A splined shaft drives the bevel gearbox under our grinder's sliding table. The gearbox travels along the shaft, whose free end comes out of the far side. We need a tube that travels with the gearbox and keeps coolant and grit off that end.

Measure from the gearbox's face, along the shaft's axis. The shaft is 37.6 mm across its splines and turns at up to 402 rpm. Its end stands 17.5 mm out with the table at the loading end, and 387.5 mm out with the table run in. On the face lies a flange plate 3 mm thick, 104 mm square, with a 54 mm hole. Through this hole the gearbox's sleeve, 50 mm across, stands 10 mm out from the face and turns with the shaft. A disc 66 mm across and 3 mm thick closes the tube's far end. From 290 to 465 mm out, a brush housing hangs 42 mm above the axis.

The tube carries only itself and the disc. 25 a year.

Nothing loads this tube, so it is a length of stock mild steel tube, 60 mm outside with a 2 mm wall, sawn square at both ends.

The length follows from the table's travel. The shaft reaches 387.5 mm from the gearbox, and the flange takes up the first 3 mm, so 384.5 mm of it enters the tube. At 410 mm long, the tube leaves 25 mm before the end disc.

The diameter lies between two limits. The 56 mm bore leaves 3 mm all round the gearbox's turning sleeve, which reaches 7 mm into the tube, and 9 mm round the splines beyond it. The outside stays 12 mm below the brush housing. The tube's end also lands on solid plate round the flange's 54 mm hole.

Mild steel welds readily to both plates. The 66 mm disc stands out 3 mm all round the tube, which gives the weld a ledge.

The model, in build123d:

```python
"""Spline tube, about the shaft's axis, which is X. The gearbox's face is at X = 1127.5, and the tube runs from its flange toward -X."""

import math
from build123d import *

LOAD_X = 750
RING_M = 5
RING_TEETH = 160
RING_PINION_TEETH = 19
RING_CENTRES = RING_M * (RING_TEETH + RING_PINION_TEETH) / 2
SHEET = 3
UP = (0, 0, 1)
RIGHT = (1, 0, 0)
BACK = (0, 1, 0)
BEVEL_X = LOAD_X + RING_CENTRES
AXES = {"X": RIGHT, "Y": BACK, "Z": UP}


def across(axis, level):
    """The sketch plane square to an axis. Its coordinates are (y, z), (x, z) or (x, y)."""
    return {"X": Plane.YZ.offset(level), "Y": Plane.XZ.offset(-level), "Z": Plane.XY.offset(level)}[axis]


def blended(points, radii, closed):
    """Lines through the points, with an arc at each corner that has a radius."""
    corners = []
    for k, (p, r) in enumerate(zip(points, radii)):
        if not r:
            corners.append((p, None, p))
            continue
        a, b = (points[k - 1] - p).normalized(), (points[(k + 1) % len(points)] - p).normalized()
        half = math.radians(a.get_angle(b)) / 2
        corners.append((p + a * (r / math.tan(half)), p + (a + b).normalized() * (r / math.sin(half) - r), p + b * (r / math.tan(half))))
    edges = []
    for k, (start, middle, end) in enumerate(corners):
        if middle is not None:
            edges.append(Edge.make_three_point_arc(start, middle, end))
        following = corners[(k + 1) % len(corners)][0]
        if (closed or k < len(corners) - 1) and (following - end).length > 1e-6:
            edges.append(Edge.make_line(end, following))
    return Wire(edges)


def outline(points):
    """A face from corners (u, v) or (u, v, radius)."""
    if sum(a[0] * b[1] - a[1] * b[0] for a, b in zip(points, points[1:] + points[:1])) < 0:
        points = points[::-1]
    return Face(blended([Vector(*p[:2]) for p in points], [p[2] if len(p) > 2 else 0 for p in points], True))


def rect(us, vs, r=0):
    return [(us[0], vs[0], r), (us[1], vs[0], r), (us[1], vs[1], r), (us[0], vs[1], r)]


def broken(profile, edge):
    """The same corners, with a chamfer on each square outside one that is off the axis."""
    points = [p for k, p in enumerate(profile) if math.dist(p[:2], profile[k - 1][:2]) > 1e-6]
    sense = sum(a[0] * b[1] - a[1] * b[0] for a, b in zip(points, points[1:] + points[:1]))
    corners = []
    for k, p in enumerate(points):
        here = Vector(*p[:2])
        sides = [Vector(*q[:2]) - here for q in (points[k - 1], points[(k + 1) % len(points)])]
        size = min(edge, *[round(side.length / 2, 1) for side in sides])
        if p[0] and len(p) == 2 and size > 0.2 and abs(sides[0].dot(sides[1])) < 1e-6 and sides[1].cross(sides[0]).Z * sense > 0:
            corners += [tuple(here + side.normalized() * size)[:2] for side in sides]
        else:
            corners.append(p)
    return corners


def turned(axis, profile, at=(0, 0), mode=Mode.ADD, edge=0):
    """Revolves corners (radius, place along the axis); edge is the chamfer."""
    origin, along = across(axis, 0).from_local_coords(at), Vector(AXES[axis])
    outward = Vector(UP if axis == "X" else RIGHT)
    revolve(Plane(origin, outward, outward.cross(along)) * outline(broken(profile, edge)), Axis(origin, along), mode=mode)


def ring(axis, span, inner, outer, at=(0, 0), mode=Mode.ADD, edge=0):
    turned(axis, [p[:2] for p in rect((inner / 2, outer / 2), span)], at, mode, edge)


SPLINE_TUBE_X = (BEVEL_X - 70 - SHEET - 410, BEVEL_X - 70 - SHEET)

with BuildPart() as tube:
    ring("X", SPLINE_TUBE_X, 56, 60)

result = tube.part
```
